Behind each row of ten telephone cells, a long body houses the springs and carries the row from a steel back. In mm from the row's middle at the block's front; x right, y back, z up.
- Front body: joint at y 18.5, 14.6 high; catches 0.45 high, 2 wide, y 13 to 15.5, above and below between cells (13.5 pitch). Ribs 1 × 2.8 stand 1.2 out of the joint between contacts. A shelf, 134 × 1, stands 2.4 out at z 1.15.
- Contacts every 6.75 at z ±5.8: shoulders 5.7 × 0.38 push back with 75 N, one at a time; fingers 2.4 wide.
- Protector blades, 8.6 × 1, reach y 41.
- Steel flanges: x ±69.2 to ±71.1, front edge y 99, windows 8.4 high, y 109.25 to 112.45.
- An earth strip, 0.38 thick, lies underneath from y 44; its fingers, 3 wide, enter each cell. Four clips, 6 wide, at x -30, -16.5, 10.5 and 24, hook round the rear edge; their upper legs lie at z -3.3 to -2.9 and reach in to y 109.4.
- An alarm strip, 0.9 × 0.38, lies against the joint at z 2.1, from x -72 to 65; its fingers enter each cell too.
- Wire guides above and below need 6.4 between rows from y 34; rows repeat every 17 and mustn't sag. The guides' hooks, at y 36 and 93, reach in to x ±68 with their undersides at z 0.2.
- Earth sockets, Ø5.4, reach y 102 at x -51.5.
- V-0; two mould slides at most; 200,000 a year.

Tongues and latches must bend, so the base is PC-ABS V0. A tongue lifts about 0.4 mm over its catch: 1.5 × 1.1 × 0.4 / 5.7² = 2.0% strain, close to where a glass-filled grade breaks.

The mould parts at half height. A front slide cores ten pockets, whose partitions thicken with the draft from 1.2 mm at the front to 2.8 mm at the rear, and a rear slide forms the slots.

The contacts' shoulders bear beside mouths 2.6 mm wide. There 75 N gives about 67 MPa, near yield, so samples must prove it. Grooves take the front body's ribs.

Behind a ramp the height drops from 14.6 to 10.6 mm, which leaves 6.4 mm for the guides. Shoulders meet the flanges' front edges and take the thrust; latches with 0.7 mm barbs hold against a pull. Teeth underneath drop in front of prows on the next row, so sagging rows can't slide past each other.

The earth strip slides forward 20 mm under windows for its fingers, and four 2 mm studs are staked over it. A notch clears the sockets.

The model, in CadQuery:

```python
"""Row base."""

from math import radians, tan

import cadquery as cq

PAIRS = 10
PAIR_PITCH = 13.5
DRAFT = 0.6
WALL = 1.5
PLAY = 0.2
LEAN = tan(radians(DRAFT))
CELL_X = [PAIR_PITCH * (k - (PAIRS - 1) / 2) for k in range(PAIRS)]
DIVIDER_X = [x + PAIR_PITCH / 2 for x in CELL_X[:-1]]
FORK_X = [x + side * PAIR_PITCH / 4 for x in CELL_X for side in (-1, 1)]
CATCH_Y = 13
JOINT_Y = 18.5
BODY_H = 14.6
BLADE_SLOT = (8.9, 1.3)  # for a protector's blade of 8.6 x 1 x 24
FIT = 0.1
CATCH_W = 2
CATCH_L = 2.5
BARRIER_T, BARRIER_H, BARRIER_L, SHELF_L = 1, 2.8, 1.2, 2.4  # ribs across the joint, for 2.5 of creepage
STRIP_T, STRIP_R = 0.38, 0.8
FORK_Z = 5.8
WEB_Z = 2.1
WEB_H = 0.9
SHELF_T = WEB_Z - (WEB_H + BLADE_SLOT[1]) / 2
SHELF_Z = (BLADE_SLOT[1] + SHELF_T) / 2
EARTH_Y = 44
EARTH_FINGER_W = (3, 1.2)
EARTH_WINDOW_Y, EARTH_SLIDE = 41.5, 20  # the strip goes on so far behind its place
CLIP_W = 6
CLIP_X = [k * PAIR_PITCH - CLIP_W / 2 for k in (-2, -1, 1, 2)]
STUD_X, STUD_Y, STUD_D, STUD_HEAD = DIVIDER_X[1::2], 106, 2, (4, 0.75)  # staked over the earth strip
BASE_W, BASE_H, RAMP_Y, REAR_Y, REAR_WALL = 134, 10.6, (26, 31), 111, 2.5
PARTITION, BASE_SKIN, MOUTH_W, MOUTH_L = 1.2, 1.2, 2.6, 7.5
TONGUE_W, TONGUE_T, TONGUE_Y, TONGUE_FLARE = 5.4, 1.1, 11, 0.08
TOOTH_Y, TOOTH_H, PROW_TIP = (22, 25), 1, 0.6
LATCH_H, RAIL_X, STOP_Y = 8, 68.5, 32
LATCH_T = 1.2
LATCH_Y = 109.5
LATCH_L = 3
LATCH_BARB = 0.7
EARTH_Z = -BASE_H / 2 + 0.4  # floor of the earth strip's recess
SIDE_X = 70.3
GUIDE_Y = 34
GUIDE_END_Y = 95
ROOT_Y = GUIDE_END_Y + PLAY
FAN_OUT = SIDE_X + 3
FAN_T = 2
MOUNT_Y = 120
MOUNT_T = 1.9
MOUNT_W, FLANGE_D = 2 * (FAN_OUT - FAN_T - PLAY), 21
JACK_AT = (51.5, 75)
SOCKET_L = 18
SLEEVE_D = 5.4


def across(y):
    """The plane square to the depth at y; it faces the front."""
    return cq.Workplane("XZ", origin=(0, y, 0))


def both_sides(outline):
    """An outline's right half, closed by its mirror image."""
    return outline + [(-x, y) for x, y in reversed(outline)]


def in_row(part, places):
    """Copies of the part at each x of the places."""
    return cq.Workplane().pushPoints([(x, 0) for x in places]).eachpoint(lambda loc: part.val().moved(loc), True)


def base_pockets():
    """The hollows of the base that open to the front"""
    height = BASE_H - 2 * BASE_SKIN
    end_x = DIVIDER_X[-1] + PARTITION / 2
    end_w = BASE_W / 2 - BASE_SKIN - end_x
    pockets = (
        across(JOINT_Y)
        .pushPoints([(x, 0) for x in CELL_X[1:-1]])
        .rect(PAIR_PITCH - PARTITION, height)
        .pushPoints([(way * (end_x + end_w / 2), 0) for way in (-1, 1)])
        .rect(end_w, height)
        .extrude(JOINT_Y - REAR_Y + REAR_WALL, taper=0.5)
        # a contact's root bears on the roof of its mouth
        .pushPoints([(x, 0) for x in FORK_X])
        .rect(MOUTH_W, 2 * FORK_Z + STRIP_T + FIT / 2)
        .extrude(-MOUTH_L, taper=DRAFT)
        # grooves for the body's barriers and shelf, and for the alarm strip and its tail
        .rarray(PAIR_PITCH / 2, BODY_H - BARRIER_H - 1, 2 * PAIRS - 1, 2)
        .rect(BARRIER_T + PLAY, BARRIER_H + 1)
        .extrude(-BARRIER_L - FIT)
    )
    for x, width, z, height, depth in ((0, BASE_W, SHELF_Z, SHELF_T, SHELF_L + FIT),
                                       (0, BASE_W - 2 * BASE_SKIN - 1, WEB_Z, WEB_H, STRIP_T + FIT / 2),
                                       (BASE_SKIN - BASE_W / 2, 2 * BASE_SKIN, WEB_Z, WEB_H, 2 * STRIP_T)):
        pockets = pockets.pushPoints([(x, z)]).rect(width, height + PLAY).extrude(-depth)
    return pockets


def base_rear_openings():
    """A slot behind each pocket, and windows for the earth strip's clips."""
    return (
        across(REAR_Y)
        .pushPoints([(x, 0) for x in CELL_X])
        .rect(*BLADE_SLOT)
        .pushPoints([(x, EARTH_Z + 2 * STRIP_R - PLAY + 0.5) for x in CLIP_X])
        .rect(CLIP_W + 2 * PLAY, 1)
        .extrude(REAR_WALL)
    )


staked = True  # as assembled; the mould is cut from False, which gives plain studs 3.38 long

top = [(JOINT_Y, BODY_H / 2), (RAMP_Y[0], BODY_H / 2), (RAMP_Y[1], BASE_H / 2), (REAR_Y, BASE_H / 2)]
recess = [(RAMP_Y[1], -BASE_H / 2), (EARTH_Y - PLAY, -BASE_H / 2), (EARTH_Y - PLAY, EARTH_Z), (REAR_Y, EARTH_Z)]
w = BASE_W / 2 - BODY_H * LEAN
base = (
    cq.Workplane("YZ")
    .polyline([(y, -z) for y, z in top[:2]] + recess + top[::-1])
    .close()
    .extrude(BASE_W / 2, both=True)
    .intersect(
        cq.Workplane("XZ")
        .polyline([(BASE_W / 2, 0), (w, BODY_H), (-w, BODY_H), (-BASE_W / 2, 0), (-w, -BODY_H), (w, -BODY_H)])
        .close()
        .extrude(-REAR_Y)
    )
)

# tongues that snap over the body and part the pairs
z, back, (y0, y1) = BODY_H / 2, BODY_H / 2 + TONGUE_T, TOOTH_Y
tongue = (
    cq.Workplane("YZ")
    .polyline([(TONGUE_Y, z + TONGUE_FLARE), (JOINT_Y, z), (y0, z), (y0, back), (TONGUE_Y, back)])
    .close()
    # a tooth below bears on a prow of the next row, so that the stack cannot sag about its latches
    .polyline([(TONGUE_Y, -z - TONGUE_FLARE), (JOINT_Y, -z), (y1, -z), (y1, -back - TOOTH_H),
               (y0 + PLAY, -back - TOOTH_H), (y0 + PLAY, -back), (TONGUE_Y, -back)])
    .close()
    .extrude(TONGUE_W / 2, both=True)
)
base = base.union(in_row(tongue, DIVIDER_X))

# prows carry on from the guides' ribs and lead the wires past tooth and tongues
for way, front in ((1, y1), (-1, y1 - FIT)):
    prow = (
        cq.Workplane("XY", origin=(0, 0, way * BASE_H / 2))
        .polyline(both_sides([(TONGUE_W / 2 + FIT, front), (PROW_TIP / 2, GUIDE_Y - PLAY)]))
        .close()
        .extrude(way * (back - BASE_H / 2), taper=DRAFT)
    )
    base = base.union(in_row(prow, DIVIDER_X))

catches = (
    cq.Workplane()
    .pushPoints([(x, CATCH_Y + CATCH_L / 2) for x in DIVIDER_X])
    .rect(CATCH_W + 2 * PLAY, CATCH_L + 2 * PLAY)
    .extrude(BODY_H, both=True)
)
base = base.cut(catches)

# at each end: a stop for the guide, and a shoulder and a latch for the mount
wall, flange, edge_y = BASE_W / 2 - 0.2, MOUNT_W / 2 - MOUNT_T - 0.1, MOUNT_Y - FLANGE_D
stop = [(wall, STOP_Y), (RAIL_X, STOP_Y), (RAIL_X, GUIDE_Y + PLAY), (wall, GUIDE_Y + PLAY)]
shoulder = [(wall, ROOT_Y), (MOUNT_W / 2, ROOT_Y), (MOUNT_W / 2, edge_y), (wall, edge_y)]
# the latch's arm is rooted in the shoulder and runs on into the barb
arm = [(flange - LATCH_T, edge_y - 1), (flange, edge_y - 1), (flange, LATCH_Y + 0.7), (flange - LATCH_T, LATCH_Y + 0.7)]
barb = [(flange - LATCH_T, LATCH_Y), (flange + LATCH_BARB, LATCH_Y), (flange + LATCH_BARB, LATCH_Y + 0.7),
        (flange - 0.2, LATCH_Y + LATCH_L), (flange - LATCH_T, LATCH_Y + LATCH_L)]
for outline in (stop, shoulder, arm, barb):
    piece = cq.Workplane().polyline(outline).close().extrude(LATCH_H / 2, both=True, taper=DRAFT)
    base = base.union(piece).union(piece.mirror("YZ"))

# rails for the guide's hooks
rail = (
    cq.Workplane()
    .polyline([(wall, STOP_Y), (RAIL_X, STOP_Y), (RAIL_X, ROOT_Y), (wall, ROOT_Y)])
    .close()
    .extrude(-WALL)
)
base = base.union(rail).union(rail.mirror("YZ"))

base = base.cut(base_pockets()).cut(base_rear_openings())

# windows for the earth fingers, which the strip covers once it is slid home
y, end = EARTH_WINDOW_Y, EARTH_Y + EARTH_SLIDE
window = (
    cq.Workplane("YZ")
    .polyline([(y, 0), (y, EARTH_Z + 0.5), (y - 2, -BASE_H / 2), (end, -BASE_H / 2), (end, 0)])
    .close()
    .extrude(EARTH_FINGER_W[0] / 2 + PLAY, both=True)
)
base = base.cut(in_row(window, CELL_X))

# room for an earth socket's sleeve and its plug
socket = (
    cq.Workplane()
    .moveTo(-JACK_AT[0], MOUNT_Y - SOCKET_L / 2 - 1)
    .rect(2 * SLEEVE_D, SOCKET_L)
    .extrude(BASE_H, both=True)
)
base = base.cut(socket)

# studs through the earth strip; staking upsets the end of each into a head
d, h = STUD_HEAD if staked else (STUD_D, STUD_HEAD[1] * (STUD_HEAD[0] / STUD_D) ** 2)
for z, diameter, length in ((EARTH_Z, STUD_D, STRIP_T), (EARTH_Z - STRIP_T, d, h)):
    studs = (
        cq.Workplane("XY", origin=(0, 0, z))
        .pushPoints([(x, STUD_Y) for x in STUD_X])
        .circle(diameter / 2)
        .extrude(-length, taper=DRAFT)
    )
    base = base.union(studs)

result = base
```
